Hollow motor shaft for a robot joint, 600 a year. Everything sits along one axis; z = 0 is the front face of the gear's wave generator.

| On the shaft | Size | z |
|---|---|---|
| Wave generator | bore 24 | 0 to 13 |
| Ball bearing 6805 | 25 × 37 × 7 | 16 to 23 |
| Magnet ring, bonded | bore 30 | 28 to 63 |
| Ball bearing 6805 | 25 × 37 × 7 | 68 to 75 |
| Brake wheel's slip ring | bore 24 | 75.5 to 81.5 |
| Encoder ring | bore 24.06 | 81.7 to 88.2 |

A 15 mm cable tube passes through and turns a hundred times slower. Inside the front end sits its lip seal, 21 × 3; inside the rear end its ball bearing, 15 × 21 × 4, flush with z = 88.2.

Peak torque is 4.6 Nm at up to 2,000 rpm. Grease fills the space in front.

Torque hardly matters here. At the thinnest section, 24 mm outside and 21 mm inside, 4.6 Nm gives 4 MPa. What counts is that thin walls stay round under press fits and that both bearings run true. So it is turned from heat-treated 42CrMo4, and both journals are ground in one holding.

Diameters step down from the middle, so each part slides on from its own end. The magnet ring comes from the rear over a 27.4 mm shoulder onto a 29.96 mm seat, and stops at a 34 mm collar. The bearings press onto 25.01 mm journals against the 27.4 mm shoulders. Both ends are 24.04 mm, which grips the wave generator by 0.04 mm and lets the encoder ring slide on.

The 20 mm bore leaves 2.5 mm round the cable tube. It opens to 21 mm for the seal in front, and to 20.986 mm behind, a light press for the tube's bearing.

CAD program (FreeCAD, mm):

```python
"""Large rotor shaft. Its front end, z = 0 in the brief, stands at z = 48 here."""

import FreeCAD as App
import Part
from FreeCAD import Vector

SEAT_GRIP = 0.014  # a tube bearing's seat is this much under size (M7)
WAVE_GRIP = 0.04  # of the wave generator on the ground rotor shaft
STAR_THICK = 2.5
STAR_HUB = 3.5
RING_HUB = 4
RING_DISC = 2.5

# Sizes of the parts round the rotor shaft
bearing = (25, 37, 7)
bore = 20
rotor_seat = 30
tube_bearing = (15, 21, 4)
tube_seal = (21, 3)

# Sizes of the joint module. Stations run along its axis from the housing's output face.
bearing_at, bearing_w = 6, 20
gear_length = 36
wave_w = 13
stack, winding = 35, 4

bearing_end = bearing_at + bearing_w
gear_seat = bearing_end + gear_length
bulkhead = gear_seat + 2 + bearing[2]
stator_at = bulkhead + winding + 1
stator_end = stator_at + stack
shield_at = stator_end + winding + 1
shield_top = shield_at + bearing[2] + 3
star_at = shield_top + 1
shaft_nose = gear_seat - 1 - wave_w
shaft_end = star_at + STAR_THICK + 0.2 + RING_HUB + RING_DISC


def chamfered(u, v, size):
    return (u, v, size)


def outline(points):
    """A face in XZ through corner points, some of them chamfered()."""
    corners = []
    for before, corner, after in zip(points[-1:] + points[:-1], points, points[1:] + points[:1]):
        here = Vector(corner[0], 0, corner[1])
        if len(corner) == 2:
            corners.append(here)
            continue
        back = (Vector(before[0], 0, before[1]) - here).normalize()
        on = (Vector(after[0], 0, after[1]) - here).normalize()
        size = corner[2]
        corners += [here + back * size, here + on * size]
    return Part.Face(Part.makePolygon(corners + corners[:1]))


def turn(profile):
    """Revolves a profile of (radius, z) about Z."""
    return outline(profile).revolve(Vector(0, 0, 0), Vector(0, 0, 1), 360)


journal = bearing[0] / 2 + 0.005
end = (bearing[0] - 1 + WAVE_GRIP) / 2
shoulder = bearing[0] / 2 + 1.2
seat = rotor_seat / 2 - 0.02
hole = bore / 2
seal, seal_w = tube_seal
_, race, race_w = tube_bearing
rear = (race - SEAT_GRIP) / 2

shaft_profile = [
    chamfered(seal / 2, shaft_nose, 0.3),
    chamfered(end, shaft_nose, 0.3),
    (end, gear_seat - 1),
    chamfered(journal, gear_seat - 1, 0.2),
    (journal, bulkhead),
    (shoulder, bulkhead),
    (shoulder, stator_at - 2),
    (seat + 2, stator_at - 2),
    (seat + 2, stator_at),
    (seat, stator_at),
    (seat, stator_end),
    (shoulder, stator_end),
    (shoulder, shield_at),
    (journal, shield_at),
    chamfered(journal, star_at - STAR_HUB, 0.2),
    (end, star_at - STAR_HUB),
    chamfered(end, shaft_end, 0.3),
    chamfered(rear, shaft_end, 0.3),
    (rear, shaft_end - race_w),
    (hole, shaft_end - race_w),
    (hole, shaft_nose + seal_w),
    (seal / 2, shaft_nose + seal_w),
]

result = turn(shaft_profile)
Part.show(result)
```
